Hung on two cranks that circle at 32 rpm, this right leg of a toy walker at times carries the whole 0.9 N weight and 33 mN m of sideways roll, in warm sun. With its datum midway between the crank pins, and rearward, up and outward in mm, the greased pins, which taper from 5.12 mm at the root to 5 mm at the head, stand at (±25, 0) from −1.4 to 4.4 and end in split, springy heads 5.75 across that reach 5.9; the cranks fill the space inboard of −1.4. Below, the foot's top face lies at −35.2 and has a slot 8 long, 3.8 wide and 4.1 deep, centred 0.6 rearward and 3 outward; 60,000 legs are needed a year, and a child fits them by hand.

Roll reaches the cranks through the eyes, so these are made long: 5.4 mm, with a bore that tapers as the pins do, from 5.26 mm at the cranks to 5.15 mm outside. The 0.15 mm of play then lets the leg lean by 0.15 / 5.4, or 1.6°. Each half of a pin's head folds by 0.3 mm to pass the bore, and springs out over the eye's flat outer face at 4.2, where it stands 1.7 mm proud.

Injection moulded ABS gives a light shell with 1.1 mm walls, open at its back and domed to 8.8 mm. An open shell twists easily, so a V of ribs runs from each eye to the scoop between the horns, and two more ribs carry the ankle's walls upward. The ankle is narrow and has 2.4 mm side walls.

At its foot a tenon, 8 x 3.8 mm and 3.7 long, has crush ribs on all four faces that are 0.2 mm tight in the slot.

CAD program (CadQuery, mm):

```python
"""Right leg. The left one is drawn rearward, up and outward from the brief's datum; the right one is its mirror image, so its x points forward."""

import math
import cadquery as cq

DRAFT = 1
FINE_DRAFT = 0.6  # ribs and bores
WALL = 1.1
CRUSH = 0.2  # the tenon is so tight over its ribs, whose crests yield and leave about 15 MPa in the foot round the slot
RIB = 0.4
SLIP = 0.04
LEAD_IN = 0.3
ENGRAVED = 0.3  # depth of the dimple
AXLE_Z = 41
WHEELBASE = 50
CRANK_PIN_D = 5
LEG_X = 35.5
EYE_D, EYE_W = 9.3, 4.2
EYE_HUB, EYE_HUB_L, EYE_PLAY = 7.4, 1.2, 0.15  # a long, close eye keeps the hull from rolling on one foot
THIGH = [(-24.5, 3.7, 0), (-24.5, -3.7, 0), (-16, -5, 3), (-14.7, -18.3, 2.5), (-0.5, -26.7, 2.5), (10.5, -28, 3), (16, -23, 4), (17.3, -6, 3), (24.5, -3.7, 0), (24, 3.9, 0), (11, -2.5, 6), (-9, -2.5, 6)]
THIGH_BALL, THIGH_EDGE = (68, (1, -14), 8.8), 1.6
SCOOP, SCOOP_FLARE = (-7, -10.5, 8.5, 8, 7.4), 24
ANKLE = [(1.5, -22, 0), (-4.8, -35.2, 0), (6, -35.2, 0), (12.5, -22, 0)]
ANKLE_W, ANKLE_EDGE = 6.3, 3.2
LEG_DIMPLE = ((-10.8, -14.5), 5.5, 3)
THIGH_RIBS = [((0.3, -27), (-2, -11)), ((8, -28), (6, -9))]  # carry the ankle's walls up to the scoop
HORN_RIBS = [((-20, 1), (-15.5, -5.5), (-8, -3)), ((20, 1), (16.8, -6), (9.5, -3))]  # a V from each eye to the scoop keeps the horn from twisting
TENON_AT, TENON, ANKLE_FLOOR, ANKLE_WALL = 0.6, (8, 3.8, 3.8), 2.6, 2.4
FOOT_X = 38.5
FOOT_H = 5.8


def polar(r, angle, about=(0, 0)):
    return (about[0] + r * math.cos(math.radians(angle)), about[1] + r * math.sin(math.radians(angle)))


def bearing(a, b):
    return math.degrees(math.atan2(b[1] - a[1], b[0] - a[0]))


def slope(length, angle=DRAFT):
    return length * math.tan(math.radians(angle))


def both(place):
    return [(-place[0], place[1]), place]


def oblong(u0, v0, u1, v1, radius=0):
    return [(u0, v0, radius), (u1, v0, radius), (u1, v1, radius), (u0, v1, radius)]


AXLES = both((WHEELBASE / 2, 0))


def outline(corners, inset=0.0, z=0.0):
    """A polygon with rounded corners, moved inward by inset, at height z."""
    area = sum(a[0] * b[1] - b[0] * a[1] for a, b in zip(corners, corners[1:] + corners[:1]))
    corners = corners if area > 0 else corners[::-1]
    points, radii = [], []
    for before, here, after in zip(corners[-1:] + corners, corners, corners[1:] + corners[:1]):
        turn = (bearing(here, after) - bearing(before, here) + 180) % 360 - 180
        point = polar(inset / math.cos(math.radians(turn / 2)), bearing(before, here) + turn / 2 + 90, here)
        points.append(cq.Vector(*point, 0))
        radii.append(max(here[2] - math.copysign(1, turn) * inset, 0) if here[2] else 0)
    face = cq.Face.makeFromWires(cq.Wire.makePolygon(points, close=True))
    for point, radius in zip(points, radii):
        if radius > 0.15:
            corner = min(face.Vertices(), key=lambda v: (v.Center() - point).Length)
            face = face.fillet2D(radius, [corner])
    return face.outerWire().moved(cq.Location((0, 0, z)))


def corner_face(low, high):
    """The conical face between two arcs about the same upright axis."""
    centre = low.arcCenter()
    about = centre.toTuple()
    first, last = (bearing(about, p.toTuple()) for p in (low.startPoint(), low.endPoint()))
    turn = (last - first + 180) % 360 - 180
    height = high.arcCenter().z - centre.z
    cone = cq.Solid.makeCone(low.radius(), high.radius(), height, centre, cq.Vector(0, 0, 1), abs(turn))
    cone = cone.rotate(centre, centre + cq.Vector(0, 0, 1), first if turn > 0 else last)
    return cq.Workplane(obj=cone).faces("%CONE").val()


def drawn(corners, start, end, taper=DRAFT, inset=0.0):
    """The outline drawn from one height to another, narrowing by the draft."""
    root = outline(corners, inset, start)
    crest = outline(corners, inset + slope(abs(end - start), taper), end)
    bottom, top = (root, crest) if end > start else (crest, root)
    faces = [cq.Face.makeFromWires(bottom), cq.Face.makeFromWires(top)]
    for low, high in zip(bottom.Edges(), top.Edges()):
        if low.geomType() == "CIRCLE":
            faces.append(corner_face(low, high))
        else:
            points = [low.startPoint(), low.endPoint(), high.endPoint(), high.startPoint()]
            faces.append(cq.Face.makeFromWires(cq.Wire.makePolygon(points, close=True)))
    return cq.Workplane(obj=cq.Solid.makeSolid(cq.Shell.makeShell(faces)))


def disc(diameter, at, start, end, edge=0.0):
    """A round boss from one height to another, narrowing by the draft, its far edge rounded."""
    r, height = diameter / 2, abs(end - start)
    body = cq.Workplane(
        obj=cq.Solid.makeCone(
            r, r - slope(height), height, cq.Vector(*at, start), cq.Vector(0, 0, math.copysign(1, end - start))
        )
    )
    return body.faces(">Z").edges().fillet(edge) if edge else body


def brace(a, b, root, crest):
    """A straight rib from a to b that is a wall thick at its crest."""
    half = WALL / 2 + slope(abs(root - crest), FINE_DRAFT) - 0.03
    rib = drawn(oblong(0, -half, math.dist(a, b), half), root, crest, FINE_DRAFT)
    return rib.rotate((0, 0, 0), (0, 0, 1), bearing(a, b)).translate((*a, 0))


def ball(form, sink=0.0):
    """The sphere of that form, lowered by sink."""
    radius, centre, crown = form
    return (
        cq.Workplane("XY")
        .sphere(radius)
        .rotate((0, 0, 0), (0, 1, 0), 90)
        .translate((*centre, crown - sink - radius))
    )


def dimple(form, at, length, width):
    """What an oval dimple takes out of a ball's face."""
    return (
        cq.Workplane("XY")
        .center(*at)
        .slot2D(length, width)
        .extrude(form[2] + 1)
        .cut(ball(form, ENGRAVED))
    )


def crush_ribs(across, count, length, turn=0):
    """Sharp ribs from z = 0 down that yield as a fit goes home: over that size on a peg."""
    return (
        cq.Workplane("XY")
        .polarArray((across + CRUSH) / 2 - RIB, turn, 360, count)
        .polygon(4, 2 * RIB)
        .extrude(-length)
    )


def bearing_bore(diameter, length):
    """A drafted hole with a lead-in, from z = 0 down to where it has that diameter."""
    r, mouth = diameter / 2, diameter / 2 + slope(length, FINE_DRAFT)
    return (
        cq.Workplane("XZ")
        .polyline([(0, -length), (r, -length), (mouth, -LEAD_IN), (mouth + LEAD_IN, 0), (0, 0)])
        .close()
        .revolve(360, (0, 0), (0, 1))
    )


def leg_body(inset=0.0):
    """Thigh and ankle; with an inset, the room inside them."""
    ankle = (
        drawn(ANKLE, 0, ANKLE_W - inset, inset=inset and ANKLE_WALL)
        .faces(">Z")
        .edges()
        .filter(lambda e: abs(e.tangentAt(0.5).y) > 0.5)
        .fillet(ANKLE_EDGE - inset)
    )
    body = drawn(THIGH, 0, THIGH_BALL[2] + 1, 2, inset).intersect(ball(THIGH_BALL, inset * 1.1))
    if not inset:
        body = (
            body.faces("%SPHERE")
            .edges()
            .filter(lambda e: abs(e.Center().x) < WHEELBASE / 2 - 2)
            .fillet(THIGH_EDGE)
        )
    return body.union(ankle)


def leg_scoop(grow=0.0):
    """The U between the horns of the leg, which flares outward from its web."""
    wires = [
        outline(oblong(*SCOOP), -0.45 * grow - slope(z - WALL, SCOOP_FLARE), z - 1.5 * grow)
        for z in (WALL, THIGH_BALL[2] + 3)
    ]
    return cq.Workplane(obj=cq.Solid.makeLoft(wires, True))


def tenon():
    """The ankle's tenon, from z = 0 down, with crush ribs on all four faces."""
    width, thickness, length = TENON
    body = (
        cq.Workplane("XY")
        .rect(width - SLIP, thickness - SLIP)
        .extrude(-length)
        .faces("<Z")
        .edges()
        .chamfer(LEAD_IN)
        .union(crush_ribs(width, 2, length - LEAD_IN))
    )
    for x in (-width / 4, width / 4):
        body = body.union(crush_ribs(thickness, 2, length - LEAD_IN, turn=90).translate((x, 0, 0)))
    return body


def make_left_leg():
    room = leg_body(WALL).cut(leg_scoop(WALL))
    for eye in AXLES:
        room = room.cut(disc(EYE_D + 3, eye, THIGH_BALL[2], 0))
    for ends in THIGH_RIBS:
        room = room.cut(brace(*ends, THIGH_BALL[2], LEAD_IN))
    for eye, corner, scoop in HORN_RIBS:
        for ends in ((eye, corner), (corner, scoop)):
            room = room.cut(brace(*ends, THIGH_BALL[2], LEAD_IN))
    floor = cq.Plane((0, FOOT_H - AXLE_Z + ANKLE_FLOOR, 0), (1, 0, 0), (0, 1, -slope(1)))
    room = room.intersect(cq.Workplane(floor).rect(200, 200).extrude(100))

    leg = leg_body()
    for eye in AXLES:
        leg = (
            leg.union(disc(EYE_D, eye, 0, EYE_W, edge=0.5))
            .union(disc(EYE_HUB, eye, 0, -EYE_HUB_L))
            .cut(disc(EYE_D - 1.6, eye, THIGH_BALL[2], EYE_W))
        )
    leg = leg.cut(leg_scoop()).cut(room).cut(dimple(THIGH_BALL, *LEG_DIMPLE))
    bore = bearing_bore(CRANK_PIN_D + EYE_PLAY, EYE_HUB_L + EYE_W).rotate((0, 0, 0), (1, 0, 0), 180)
    for eye in AXLES:
        leg = leg.cut(bore.translate((*eye, -EYE_HUB_L)))
    return leg.union(
        tenon()
        .rotate((0, 0, 0), (1, 0, 0), -90)
        .translate((TENON_AT, FOOT_H - AXLE_Z + 0.1, FOOT_X - LEG_X))
    )


left = make_left_leg()

result = left.mirror("YZ")
```
